- Joins a robot's screen head and three neighbouring covers to the top of its spine.
- Datum: mid-plane (x), drive axle (y, forward), floor (z), in mm.
- Spine: two uprights, inner faces at x ±48, each with 7.2 holes at y 165, z 888 and y 163, z 928.
- Head: its flat back lies at 45 degrees, facing down and aft, through y 136, z 1016. Measured up the slope from there: screws at x ±33, −25, 5 and 35; locating pegs at x ±33, −48, 3.5 across at the root and 3.2 at the tip; cable port 46 × 44 at −20; opening 46 × 14 at 24, as room for cable ties.
- Top cover: two screw bosses at x ±32, y 55, facing down at z 1070. A camera lead passes up between them.
- Front cover: two bosses at x ±27, z 948, facing aft at y 181.
- Rear cover: held by the head's screws at −25 and 35; its four screw wells, 12 across, bear on the back of the bracket there.
- Screws into the head and covers: ST3.5.
- Load: 50 N pushed against the screen at z 1040.
- 4,000 a year, indoors.

Three seats at three angles, plus two uprights, could be four brackets. One folded sheet holds them in true relation and saves the joints.

The middle is the sloping seat. Its sides fold down into legs that lie against the uprights' inner faces. The upper end bends level for the top cover, and the lower end bends upright for the front cover. Both end tongues are 80 wide against the seat's 96, so their bends stay clear of the side bends.

The push acts 132 above the middle of the holes: 6.6 N m, or about 80 N on each of four fixings 40 apart. With its share of the push itself, each of the upper two takes 95 N. In 2.5 mm steel that is 5.4 MPa of bearing. The legs have 7 mm holes for pressed-in threaded dowels.

Two 3.7 holes take the pegs, so that the head hangs by itself while it is screwed on. Slots above the port hold cable ties, and a notch in the end of the level tongue passes the camera lead. With one per robot, laser and brake do it without a die.

The model, in FreeCAD:

```python
"""Head bracket, in the head's frame: origin on the screen at the robot's y 160, z 1040; x across, y up the slope, z out of the screen. The head's seat, two legs to the uprights, a level tail for the visor and an upright chin for the spine front"""

import math
import FreeCAD as App
import Part
from FreeCAD import Vector

AFT = Vector(0, -1, 0)
SIDES = (-1, 1)


def pairs(*spots):
    """Each spot on the left and on the right."""
    return [(side * x, *rest) for x, *rest in spots for side in SIDES]


PASS_D = 4.3
SHEET = 2.5
CLEAR = {3: 3.4, 4: 4.5, 5: 5.5, 6: 6.6}  # ISO 273 medium
CHIN_Y = 181
CHIN_Z = 948
VISOR_SCREWS = pairs((32, 55))
HEAD_TILT = 45
HEAD = App.Placement(Vector(0, 160, 1040), App.Rotation(Vector(1, 0, 0), -HEAD_TILT) * App.Rotation(Vector(0, 0, 1), 180))
HEAD_T = 34
THROAT_SCREWS = pairs((33, -25), (33, 35))
HEAD_SCREWS, HEAD_PEGS, PEG_D = pairs((33, 5)), pairs((33, -48)), 3.5
HEAD_PORT = (46, 44)
HEAD_PORT_Y = -20
PLATE_Z = 176
PLATE_T = 5
PLATE_TOP = PLATE_Z + PLATE_T
UPRIGHT = (20, 30, 2.5)
UPRIGHT_X = 58
UPRIGHT_Y = 202
LEAN = 3
INNER_X = UPRIGHT_X - UPRIGHT[0] / 2
COVER_SCREW_X = 27
HEAD_BOLT_PITCH = 40
HEAD_BOLT_Z = 908
TAIL_Z = 1070
DOWEL_SEAT = 7
TRUNK_X = 11
HEAD_TIE_Y = 24


def outline(corners):
    """A face from corners (x, y) or (x, y, radius)."""
    points, turns = [Vector(c[0], c[1], 0) for c in corners], []
    for k, here in enumerate(points):
        r = corners[k][2] if len(corners[k]) > 2 else 0
        if not r:
            turns.append([here])
            continue
        a = (points[k - 1] - here).normalize()
        b = (points[(k + 1) % len(points)] - here).normalize()
        half = a.getAngle(b) / 2
        reach = r / math.tan(half)
        turns.append([here + a * reach, here + (a + b).normalize() * (r / math.sin(half) - r), here + b * reach])
    edges = []
    for turn, following in zip(turns, [*turns[1:], turns[0]]):
        if len(turn) > 1:
            edges.append(Part.Arc(*turn).toShape())
        if (turn[-1] - following[0]).Length > 1e-6:
            edges.append(Part.LineSegment(turn[-1], following[0]).toShape())
    return Part.Face(Part.Wire(edges))


def symmetric(corners):
    """A face from the corners of its right half."""
    return outline([*corners, *((-c[0], *c[1:]) for c in corners[::-1] if c[0])])


def rounded(width, height, r):
    """A centred rectangle with round corners."""
    return symmetric([(width / 2, -height / 2, r), (width / 2, height / 2, r)])


def strip(points, t):
    """The section of bent sheet whose one face runs through the points; the metal lies to the left, the inside radius is t."""
    ways = [Vector(b[0] - a[0], b[1] - a[1], 0).normalize() for a, b in zip(points, points[1:])]
    near, far = [], []
    for p, a, b in zip(points, [ways[0], *ways], [*ways, ways[-1]]):
        turn, reach = a.cross(b).z, t / (1 + a.dot(b))
        radii = (0, 0) if abs(turn) < 1e-9 else (2 * t, t) if turn > 0 else (t, 2 * t)
        near.append((p[0], p[1], radii[0]))
        far.append((p[0] - (a.y + b.y) * reach, p[1] + (a.x + b.x) * reach, radii[1]))
    return outline(near + far[::-1])


def across(section, x, length):
    """Extrude a section drawn in y and z along x, starting at x."""
    place = App.Placement(Vector(x, 0, 0), App.Rotation(Vector(1, 1, 1), 120))
    return section.transformed(place.toMatrix()).extrude(Vector(length, 0, 0))


def bores(spots, way, d, length):
    return [Part.makeCylinder(d / 2, length + 0.2, Vector(*at) - way * 0.2, way) for at in spots]


def on_head(x, y, z):
    return tuple(HEAD.multVec(Vector(x, y, z)))


def local(x, y, z):
    return tuple(HEAD.inverse().multVec(Vector(x, y, z)))


def upright_y(z):
    return UPRIGHT_Y - (z - PLATE_TOP) * math.tan(math.radians(LEAN))


def bolt_pair(z, pitch):
    """Two bolts on an upright's centre line."""
    return [(upright_y(z + way * pitch / 2), z + way * pitch / 2) for way in SIDES]


HEAD_BOLTS = bolt_pair(HEAD_BOLT_Z, HEAD_BOLT_PITCH)


def channel(web, tips):
    """The section of a sheet channel that fits between the uprights."""
    return strip([(INNER_X, tips), (INNER_X, web), (-INNER_X, web), (-INNER_X, tips)], SHEET)


def tie_slots(x, y):
    """Two slots that leave a bridge along y for a cable tie."""
    return [symmetric([(2, -5, 1.5), (2, 5, 1.5)]).translated(Vector(x + side * 5, y, 0)) for side in SIDES]


half, seat_sum = INNER_X - 2 * SHEET - 3, sum(on_head(0, 0, -HEAD_T)[1:])
knee, jaw = local(0, seat_sum - TAIL_Z, TAIL_Z)[1], local(0, CHIN_Y, seat_sum - CHIN_Y)[1]
bolts = [local(0, y, z) for y, z in HEAD_BOLTS]
foot = [local(0, HEAD_BOLTS[0][0] + way * 13, HEAD_BOLTS[0][1] - 11)[1:] for way in SIDES]
top = THROAT_SCREWS[-1][1] + 10

# seat with its two flanges
upright_plane = App.Placement(Vector(0, top, 0), App.Rotation(Vector(1, 0, 0), 90))
seat = channel(-HEAD_T, -125).transformed(upright_plane.toMatrix()).extrude(AFT * (top + 58))
side_view = outline([(top, -20), (top, -HEAD_T - 16, 4), (-40, -70, 30), (-58, -86), (-58, -20)])
seat = seat.common(across(side_view, -INNER_X - 1, 2 * (INNER_X + 1)))

# legs
leg = outline([(-58, -86), (*foot[0], 5), (*foot[1], 5), (-58, -46)])
legs = [across(leg, x, SHEET) for x in (INNER_X - SHEET, -INNER_X)]

# tail and chin
bend = strip([local(0, VISOR_SCREWS[0][1] - 8, TAIL_Z)[1:], (knee, -HEAD_T), (jaw, -HEAD_T), local(0, CHIN_Y, CHIN_Z - 8)[1:]], SHEET)
bracket = seat.multiFuse([*legs, across(bend, -half, 2 * half)]).removeSplitter()

# openings in the seat
windows = [rounded(*HEAD_PORT, 5).translated(Vector(0, HEAD_PORT_Y, 0))]
windows += tie_slots(-TRUNK_X, HEAD_TIE_Y) + tie_slots(TRUNK_X, HEAD_TIE_Y)
cuts = [w.translated(Vector(0, 0, -HEAD_T)).extrude(Vector(0, 0, -SHEET)) for w in windows]
cuts += [Part.makeCylinder(CLEAR[4] / 2, SHEET, Vector(x, y, -HEAD_T - SHEET)) for x, y in HEAD_SCREWS + THROAT_SCREWS]
cuts += [Part.makeCylinder(PEG_D / 2 + 0.1, SHEET, Vector(x, y, -HEAD_T - SHEET)) for x, y in HEAD_PEGS]

# openings in the tail and the chin, in the robot's frame
level = [Part.makeCylinder(PASS_D / 2, SHEET, Vector(x, y, TAIL_Z - SHEET)) for x, y in VISOR_SCREWS]
level.append(rounded(44, 32, 5).translated(Vector(0, VISOR_SCREWS[0][1], TAIL_Z)).extrude(Vector(0, 0, -SHEET)))
level += bores(pairs((COVER_SCREW_X, CHIN_Y, CHIN_Z)), AFT, CLEAR[4], SHEET + 1)
cuts += [hole.transformed(HEAD.inverse().toMatrix()) for hole in level]

# bolts to the uprights
cuts += [Part.makeCylinder(DOWEL_SEAT / 2, 3 * INNER_X, Vector(-1.5 * INNER_X, y, z), Vector(1, 0, 0)) for _, y, z in bolts]

result = bracket.cut(cuts)
Part.show(result)
```
